Upper case of a splash-proof model servo; it mounts the servo and steadies its gear shafts. Datum: output axis, z=0 at the lower joint; millimetres.
- Joins a 29x59 case, y -14.8 to 44.2, with a 25.3x55.3 spigot, 1 high, and a face seal.
- Four 2.2 self-tapping screws from below: x ±10.6, y -10.9/40.3, tips z 15.5.
- Pins of 2: y 15.4, top z 22.2; y 28.4, top z 21.9.
- Output gear: radius 12.3 below z 13.6. Above, to z 19.15: wheel, radius 10.8, at y 15.4.
- Ball bearing, 10x2.5, from z 19.4; on its inner ring a back-up ring, 7.9x0.6; 6x1.2 O-ring from z 22.5 on a 5.94 shaft.
- Shaft lug, 2.4 wide, radius 9.5, top z 16.4: stop it 90° either side of -y at 0.78 N m.
- Tray at z 8.5; rubber mounts, necks 4.6, at 17.6x69.
- Horn above z 25.1; 50 N sideways at z 29.8.
- Label 23x13.
- -10 to 50 °C; 30,000 yearly.

A sideways pull 21.3 mm above the tray puts 50 x 21.3 / 17.6 = 61 N on the two mounts of one side. Tabs 3 mm thick carry that at about 8 MPa at the wall. Two ribs on each stiffen them further, and end slots let the rubber mounts be squeezed in.

I mould the shell in PA6-GF30, parted at the underside of the tabs, so that all holes and bosses draw along z. The bearing seat is 10.03 mm, a sliding fit. Above it an 8 mm gland squeezes the O-ring by 14%, enough for splashes without much drag. A 20° lead-in keeps the ring from being cut.

The pin holes are 2.03 mm, so the shell slides on by hand. Two ribs meet the lug at ±90°. They start at z 14.35, clear of the output gear's teeth, and each has a brace behind it, since a stall presses with about 0.78 / 0.0075 = 104 N. Screw pilots start at z 8.5, so the screws bite 7 mm deep, points included.

CAD program (build123d, mm):

```python
"""Top shell. Gear cover with the mounting tabs; its rim is at z = 0."""

import math
from build123d import *

CASE_W = 29
CASE_L, CASE_H = 59, 50
NEAR = -14.8
FAR = NEAR + CASE_L
MID = NEAR + CASE_L / 2
CORNER_R, EDGE_R = 1.2, 0.8
DRAFT = 0.6
LEAN = math.tan(math.radians(DRAFT))
DECK_Z = 26.5
WALL = 1.75
RIB_T = 1.2
SPIGOT_H = 1
SPIGOT_PLAY = 0.1
INNER_R = 1.6
LEAD_IN, SEAM, INSIDE_R = 0.3, 0.2, 0.4
SCREW_IN, POST_R = 3.9, 2.2
SCREW_CLEAR, SCREW_PILOT = 2.4, 1.85
SCREW_SPOTS = [(x * (CASE_W / 2 - SCREW_IN), MID + y * (CASE_L / 2 - SCREW_IN)) for y in (-1, 1) for x in (-1, 1)]
TOP = CASE_H - DECK_Z
SHOULDER, NEAR_TOP, FAR_TOP = TOP - 1.2, TOP - 5.5, TOP - 5
NEAR_BREAK, FAR_BREAK = -9, 30.5
PANEL_W, PANEL_FAR, PANEL_R, PANEL_DRAFT = 26, 34.5, 1.2, 5
PANEL_NEAR = NEAR_BREAK + 0.6
LABEL_W = 23
LABEL_L = 13
LABEL_Y = 26.6
LABEL_PLAY = 0.15
RECESS_DEEP = 0.3
TURRET_D, TURRET_H = 15, 1.3
ROOF = TOP - 1.7
BOSS_D = 5.2
PILOT_FROM, PILOT_TO = 8.5, 17.3
STOP_FROM, STOP_T = 5.4, 1.5
BRACE_X, BRACE_T, BRACE_L = 9, 1.4, 5
TAB_Z, TAB_T = 35 - DECK_Z, 3
TAB_W, TAB_OUT, TAB_R, BLEND = 26.5, 8, 0.8, 0.25
MOUNT_D, MOUNT_SLOT, MOUNT_ACROSS, MOUNT_ALONG = 4.6, 2.4, 17.6, 69
GUSSET_PITCH, GUSSET_T, GUSSET_OUT, GUSSET_H = 7.4, 2.2, 5.6, 5
STAGES = [(0.4, 10, 50, 2), (0.4, 12, 53, 2.5), (0.5, 10, 42, 4.5), (0.7, 10, 34, 7)]
CENTRES = [module * (pinion + wheel) / 2 for module, pinion, wheel, _ in STAGES]
FACES = [stage[3] for stage in STAGES]
PIN_A_Y = CENTRES[3]
PIN_B_Y = PIN_A_Y + CENTRES[2]
PIN_D = 2
PIN_PLAY = 0.03
PIN_A_L, PIN_A_Z, PIN_B_L, PIN_B_Z, PIN_END_PLAY = 26, -3.8, 16, 5.9, 0.5
HUB_H = 0.3
END_PLAY = 0.25
GATE_RELIEF_D, GATE_RELIEF_DEEP = 3.6, 0.3  # room for each gear's gate mark
PAD_H = 0.25
THRUST_GAP = 0.05
WHEEL_GAP = 0.75  # between toothed rims that overlap in plan; end floats and tilt take up to 0.45 of it
FIRST_Z = PAD_H + THRUST_GAP + HUB_H  # undersides, from the lower joint
SECOND_Z = FIRST_Z + FACES[0] + WHEEL_GAP
THIRD_Z = OUTPUT_Z = SECOND_Z + FACES[1] + WHEEL_GAP
THIRD_WHEEL_Z = STOP_Z = OUTPUT_Z + FACES[3] + WHEEL_GAP
BOSS_Z = THIRD_WHEEL_Z + FACES[2] + HUB_H + END_PLAY
BEARING_D = 10
BEARING_W = 2.5
BEARING_PLAY = 0.03
BEARING_Z = BOSS_Z
BEARING_TOP = BEARING_Z + BEARING_W
SEAT_TOP = BEARING_TOP + END_PLAY
BACK_UP_T = 0.6
GLAND_D, GLAND_H, GLAND_LEAD_IN, GLAND_ANGLE = 8, 1.5, 0.7, 20
GLAND_Z = BEARING_TOP + BACK_UP_T
SHAFT_HOLE = 6.4
LUG_T = 2.4
LEDGE_X = 10.3


def outline(inset, z, radius=None):
    """The plan of the case, inset from its outside, at height z."""
    with BuildSketch(Plane.XY.offset(z)) as plan:
        with Locations((0, MID)):
            RectangleRounded(CASE_W - 2 * inset, CASE_L - 2 * inset, radius or CORNER_R - inset)
    return plan.sketch


def room(inset, z, post=POST_R, ledges=()):
    """The plan of the inside, between the four screw posts and any ledges; this part has none."""
    with BuildSketch(Plane.XY.offset(z)) as plan:
        with Locations((0, MID)):
            Rectangle(CASE_W - 2 * inset, CASE_L - 2 * inset)
            with GridLocations(CASE_W, CASE_L, 2, 2):
                RectangleRounded(2 * (SCREW_IN + post), 2 * (SCREW_IN + post), post, mode=Mode.SUBTRACT)
        for y in ledges:
            with Locations((-CASE_W / 2, y), (CASE_W / 2, y)):
                Rectangle(CASE_W - 2 * LEDGE_X, RIB_T, mode=Mode.SUBTRACT)
        fillet([v for v in plan.vertices() if abs(v.X) > CASE_W / 2 - inset - 0.01 or abs(v.Y - MID) > CASE_L / 2 - inset - 0.01], 2 * INSIDE_R)
    return plan.sketch


def drafted(plan, height, angle=DRAFT):
    """A plan extruded upward, its sides leaning in by the draft."""
    with BuildPart() as prism:
        extrude(plan, amount=height)
        sides = [face for face in prism.faces() if abs(face.normal_at().Z) < 0.01]
        draft(sides, Plane.XY.offset(plan.face().center().Z), angle)
    return prism.part


def section(points, y=0, x=0):
    """Half the section of a round feature on an upright axis at x, y; a corner is (radius, height) or (radius, height, fillet)."""
    with BuildSketch(Plane((x, y, 0), x_dir=(1, 0, 0), z_dir=(0, -1, 0))) as half:
        Polygon(*[point[:2] for point in points], align=None)
        for point in points:
            if len(point) == 3:
                fillet(half.vertices().sort_by_distance(point[:2])[0], point[2])
    return half.sketch


def upright(y=0, x=0):
    return Axis((x, y, 0), (0, 0, 1))


def pin_hole(mouth, floor, diameter=PIN_D, lead_in=0.2):
    """Corners of a hole with a lead-in at its mouth."""
    way = math.copysign(lead_in, floor - mouth)
    return [(0, mouth), (diameter / 2 + lead_in, mouth), (diameter / 2, mouth + way), (diameter / 2, floor), (0, floor)]


def relieved_pin_hole(mouth, floor, diameter):
    """The same, under a shallow well for the gate mark of the gear that bears there."""
    well = mouth + math.copysign(GATE_RELIEF_DEEP, floor - mouth)
    return [(0, mouth), (GATE_RELIEF_D / 2, mouth), (GATE_RELIEF_D / 2, well), *pin_hole(well, floor, diameter)[1:]]


def gusset():
    """One rib of the near tab, centred on X = 0."""
    deck = TAB_Z + TAB_T
    with BuildPart() as rib:
        with BuildSketch(Plane.XY.offset(deck - 0.5)):
            SlotCenterToCenter(2 * (GUSSET_OUT - GUSSET_T / 2), GUSSET_T, rotation=90)
        extrude(amount=GUSSET_H + 2, taper=3)
        with BuildSketch(Plane.YZ):
            with BuildLine():
                Polyline((1, deck + GUSSET_H + 0.2), (1, TAB_Z), (-GUSSET_OUT - 0.5, TAB_Z), (-GUSSET_OUT - 0.5, deck + 0.8))
                RadiusArc((-GUSSET_OUT - 0.5, deck + 0.8), (1, deck + GUSSET_H + 0.2), 10)
            make_face()
        extrude(amount=GUSSET_T, both=True, mode=Mode.INTERSECT)
        crest = rib.faces().filter_by(GeomType.CYLINDER).sort_by(SortBy.AREA)[-1]
        fillet([e for e in crest.edges() if e.center().Y < 0.9], 0.55)
    return rib.part


swell = -TAB_Z * LEAN
with BuildPart() as shell:
    # Body, bevelled at both ends
    extrude(outline(swell, TAB_Z), amount=TOP - TAB_Z, taper=DRAFT)
    with BuildSketch(Plane.YZ):
        near_drop, far_drop = (SHOULDER - NEAR_TOP) / (NEAR_BREAK - NEAR), (SHOULDER - FAR_TOP) / (FAR - FAR_BREAK)
        Polygon((NEAR - 1, 0), (FAR + 1, 0), (FAR + 1, FAR_TOP - far_drop), (FAR_BREAK, SHOULDER), (NEAR_BREAK, SHOULDER), (NEAR - 1, NEAR_TOP - near_drop), align=None)
    extrude(amount=CASE_W, both=True, mode=Mode.INTERSECT)
    fillet([e for e in shell.edges() if e.bounding_box().min.Z > NEAR_TOP - 1 and (abs(e.center().X) > 1 or e.center().Z < FAR_TOP + 1)], EDGE_R)
    loft([outline(SEAM, 0), outline(0, SEAM), outline(swell, TAB_Z)], ruled=True)

    # Raised panel, label recess and bearing turret
    panel_h = 3
    spread = 2 * panel_h * math.tan(math.radians(PANEL_DRAFT))
    with BuildSketch(Plane.XY.offset(TOP - panel_h)):
        with Locations((0, (PANEL_NEAR + PANEL_FAR) / 2)):
            RectangleRounded(PANEL_W + spread, PANEL_FAR - PANEL_NEAR + spread, PANEL_R + spread / 2)
    extrude(amount=panel_h, taper=PANEL_DRAFT)
    foot = [e for e in shell.edges(Select.NEW) if e.bounding_box().max.Z < SHOULDER + 0.01]
    fillet([*foot, *shell.edges().group_by(Axis.Z)[-1]], BLEND)
    with BuildSketch(Plane.XY.offset(TOP)):
        with Locations((0, LABEL_Y)):
            RectangleRounded(LABEL_W + 2 * LABEL_PLAY, LABEL_L + 2 * LABEL_PLAY, 0.4)
    extrude(amount=-RECESS_DEEP, mode=Mode.SUBTRACT)
    revolve(section([(0, TOP), (TURRET_D / 2, TOP), (TURRET_D / 2 - TURRET_H, TOP + TURRET_H), (0, TOP + TURRET_H)]), Axis.Z)

    # Slotted tabs, each with a root fillet and two ribs
    with BuildSketch(Plane.XY.offset(TAB_Z), mode=Mode.PRIVATE) as tabs:
        with Locations((0, MID)):
            RectangleRounded(TAB_W, CASE_L + 2 * TAB_OUT, TAB_R)
            with GridLocations(MOUNT_ACROSS, MOUNT_ALONG, 2, 2):
                Circle(MOUNT_D / 2, mode=Mode.SUBTRACT)
            with GridLocations(MOUNT_ACROSS, MOUNT_ALONG + MOUNT_D, 2, 2):
                Rectangle(MOUNT_SLOT, MOUNT_D, mode=Mode.SUBTRACT)
        fillet([v for v in tabs.vertices() if abs(abs(abs(v.X) - MOUNT_ACROSS / 2) - MOUNT_SLOT / 2) < 0.01], 0.3)
    with BuildPart() as plate:
        add(drafted(tabs.sketch, TAB_T, 1))
        fillet(plate.edges().group_by(Axis.Z)[-1], BLEND)
    with BuildSketch(Plane.YZ):
        with Locations((MID, TAB_Z + TAB_T)):
            Rectangle(CASE_L + 2 * TAB_R, 2 * TAB_R - 0.1)
            with Locations((-CASE_L / 2 - TAB_R, TAB_R), (CASE_L / 2 + TAB_R, TAB_R)):
                Circle(TAB_R, mode=Mode.SUBTRACT)
    extrude(amount=TAB_W / 2 - 2 * BLEND, both=True)
    with Locations(*[Location((x * GUSSET_PITCH / 2, y, 0), (0, 0, turn)) for x in (-1, 1) for y, turn in ((NEAR, 0), (FAR, 180))]):
        add(gusset())

    # Gear room
    with BuildPart(mode=Mode.SUBTRACT):
        add(drafted(room(WALL, 0), TOP))
        with BuildSketch(Plane.YZ):
            Polygon((NEAR, 0), (FAR, 0), (FAR, FAR_TOP - WALL), (PANEL_FAR - 1.3, SHOULDER - 2.4), (FAR_BREAK - 1, ROOF), (NEAR_BREAK + 1.8, ROOF), (NEAR, NEAR_TOP - 2.2), align=None)
        extrude(amount=CASE_W, both=True, mode=Mode.INTERSECT)
        with BuildSketch(Plane.XZ):
            half = CASE_W / 2
            Polygon((-half, 0), (half, 0), (half, TOP - 5), (half - 5, TOP), (5 - half, TOP), (-half, TOP - 5), align=None)
        extrude(amount=CASE_L, both=True, mode=Mode.INTERSECT)
    extrude(outline(WALL, 0, INNER_R + SPIGOT_PLAY), amount=SPIGOT_H + 0.1, taper=DRAFT, mode=Mode.SUBTRACT)

    # Bosses for the bearing and both pins, and the two braced end stops
    with Locations((0, 0, BOSS_Z)):
        Cone(BEARING_D / 2 + 1.5, BEARING_D / 2 + 1.6, ROOF + 0.5 - BOSS_Z, align=(Align.CENTER, Align.CENTER, Align.MIN))
    with Locations((0, PIN_A_Y, BOSS_Z), (0, PIN_B_Y, BOSS_Z)):
        Cone(BOSS_D / 2, BOSS_D / 2 + 0.1, ROOF + 0.5 - BOSS_Z, align=(Align.CENTER, Align.CENTER, Align.MIN))
    rise = ROOF + 0.2 - STOP_Z
    for side in (-1, 1):
        with BuildSketch(Plane.XY.offset(STOP_Z), mode=Mode.PRIVATE) as foot:
            with Locations((side * (STOP_FROM + CASE_W / 2 - 1.55) / 2, LUG_T / 2 + STOP_T / 2)):
                Rectangle(CASE_W / 2 - 1.55 - STOP_FROM, STOP_T)
            with Locations((side * BRACE_X, LUG_T / 2 + STOP_T + BRACE_L / 2)):
                Rectangle(BRACE_T, BRACE_L)
        add(drafted(foot.sketch, rise, -DRAFT))

    # Bearing seat, shaft seal gland, pin holes and screw holes
    seat = pin_hole(BOSS_Z, SEAT_TOP, BEARING_D + BEARING_PLAY, LEAD_IN)[:-1]
    lip, flare = GLAND_Z + GLAND_H, GLAND_LEAD_IN * math.tan(math.radians(GLAND_ANGLE))
    seat += [(GLAND_D / 2 + flare, SEAT_TOP), (GLAND_D / 2, SEAT_TOP + GLAND_LEAD_IN), (GLAND_D / 2, lip), (SHAFT_HOLE / 2, lip), (SHAFT_HOLE / 2, TOP + TURRET_H), (0, TOP + TURRET_H)]
    revolve(section(seat), Axis.Z, mode=Mode.SUBTRACT)
    for y, end in ((PIN_A_Y, PIN_A_Z + PIN_A_L), (PIN_B_Y, PIN_B_Z + PIN_B_L)):
        revolve(section(relieved_pin_hole(BOSS_Z, end + PIN_END_PLAY, PIN_D + PIN_PLAY), y), upright(y), mode=Mode.SUBTRACT)
    for x, y in SCREW_SPOTS:
        hole = [(0, 0), (SCREW_CLEAR / 2 + 0.1, 0), (SCREW_CLEAR / 2, PILOT_FROM - 0.5), (SCREW_PILOT / 2 + 0.05, PILOT_FROM), (SCREW_PILOT / 2 - 0.05, PILOT_TO), (0, PILOT_TO)]
        revolve(section(hole, y, x), upright(y, x), mode=Mode.SUBTRACT)

result = shell.part
```
